Front cover of a gear case that drives two wood screws into a tree. Heights count from the case's rim toward the bark; the roll shaft is the centre.

- Case: rounded ends of 19.5 radius about ±40; M3 threads at (±20.5, ±15.5); 3 mm dowels at (27, 16) and (−27, −16).
- Spindles at ±40, 12 mm, in flanged bushes put in from the case side: seat 15 × 4.
- A felt ring, 17 × 2, round each spindle keeps bark dust out.
- Pinion shafts at ±18.4: journals 4.92, from −2 to 5. Pinions end at −2 and must stay on.
- Roll shaft 8 mm, passing freely; its bearing's inner ring starts at 7.
- A yoke swings across the middle from 8.1 upward.
- Support plate: bears on the front; M3 screws at (±23.5, −7) and (±13, −14.5).
- The case presses on this part with 150 N a screw, 510 at most.
- Yearly need: six.

The cover lies between case and support plate, so the screws' pull mostly squeezes it. Printed PA12, 6 mm thick, is enough, and it follows the case's outline.

What matters is where the shafts sit. The dowel holes are reamed through cover and case clamped together, then opened here to a slip fit, and the bush and shaft seats are reamed from them. Each cover therefore stays with its own case.

The thickness is shared out at the spindles: 4 mm for the bush and 2 mm for a recess that takes the felt flush, under the yoke's swing. At the pinions, 9 mm bosses reach 1.7 mm into the case. They lengthen the bearing and stop 0.3 mm from the pinion, so it can't slide off.

A boss 1 mm high meets the roll bearing's inner ring, while the shaft has an 8.2 mm hole. Case screws are sunk in counterbores, and the support plate's go into brass inserts.

The part in CadQuery (millimetres):

```python
"""Anchor cover. Two dowels, in holes that are reamed through it and its own housing together, put its seats in line with the housing's; the roll shaft passes it freely.

Y runs toward the bark from the floor of the gear case, so that the case's rim, the brief's zero, lies at Y = 21.5."""

import cadquery as cq

M3_CLEAR = 3.4
M3_BORE_D = 6.2
INSERT_D = 4
LEAD_IN = 0.5
EDGE = 0.3
SCREW_X = 40
MODULE = 0.6
PINION_TEETH = 18
WHEEL_TEETH = 54
PINION_Y = 11
PINION_W = 8.5
PINION_JOURNAL = (5, 26.5)
PINION_BOSS_D = 9
PINION_X = SCREW_X - MODULE * (PINION_TEETH + WHEEL_TEETH) / 2
CASE_R = 19.5
CASE_DEPTH = 21.5
COVER_T = 6
COVER_FRONT = CASE_DEPTH + COVER_T
COVER_GRID = (41, 31)
DOWEL = (3, 10)
DOWEL_POINTS = [(-27, -16), (27, 16)]
COVER_BORE = 8.2
HUB_BOSS = (10.5, 1)
JOURNAL_D = 12
FRONT_BUSH = (JOURNAL_D, 15, 18)
WIPER_D = 17
WIPER_T = 2
PLATE_POINTS = [(-23.5, -7), (23.5, -7), (-13, -14.5), (13, -14.5)]


def across_y(y):
    """A sketch plane at y with the piece's X and Z; a negative extrusion runs toward +Y."""
    return cq.Workplane("XZ", origin=(0, y, 0))


PINION_BOSS_END = PINION_Y + PINION_W + 0.3

back = across_y(CASE_DEPTH)
front = cq.Workplane("ZX", origin=(0, COVER_FRONT, 0))  # faces +Y; its points are (z, x)
pinion_seats = [(s * PINION_X, 0) for s in (-1, 1)]

cover = (
    back.slot2D(2 * SCREW_X + 2 * CASE_R, 2 * CASE_R)
    .extrude(-COVER_T)
    .faces(">Y")
    .edges()
    .chamfer(0.8)
)
cover = (
    cover.copyWorkplane(front)
    .circle(HUB_BOSS[0] / 2)
    .extrude(HUB_BOSS[1])
    .faces(">Y")
    .edges()
    .chamfer(EDGE)
)
# they bear the pinion shafts and keep the pinions on
cover = (
    cover.copyWorkplane(back)
    .pushPoints(pinion_seats)
    .circle(PINION_BOSS_D / 2)
    .extrude(CASE_DEPTH - PINION_BOSS_END)
    .copyWorkplane(across_y(PINION_BOSS_END))
    .pushPoints(pinion_seats)
    .cskHole(PINION_JOURNAL[0], PINION_JOURNAL[0] + 2 * LEAD_IN, 90, COVER_FRONT - PINION_BOSS_END)
)
# the wipers lie flush, under the yoke's swing
cover = (
    cover.copyWorkplane(front)
    .pushPoints([(0, s * SCREW_X) for s in (-1, 1)])
    .hole(WIPER_D + 0.3, WIPER_T)
)
cover = (
    cover.copyWorkplane(back)
    .pushPoints([(0, 0)])
    .hole(COVER_BORE)
    .copyWorkplane(back)
    .pushPoints([(s * SCREW_X, 0) for s in (-1, 1)])
    .cskHole(FRONT_BUSH[1], FRONT_BUSH[1] + 2 * LEAD_IN, 90, COVER_T)
    .copyWorkplane(back)
    .pushPoints(DOWEL_POINTS)
    .hole(DOWEL[0], COVER_T)
    .copyWorkplane(front)
    .rarray(COVER_GRID[1], COVER_GRID[0], 2, 2)
    .cboreHole(M3_CLEAR, M3_BORE_D, COVER_T / 2, COVER_T)
    .copyWorkplane(back)
    .pushPoints(PLATE_POINTS)
    .hole(INSERT_D, COVER_T)
)

result = cover
```
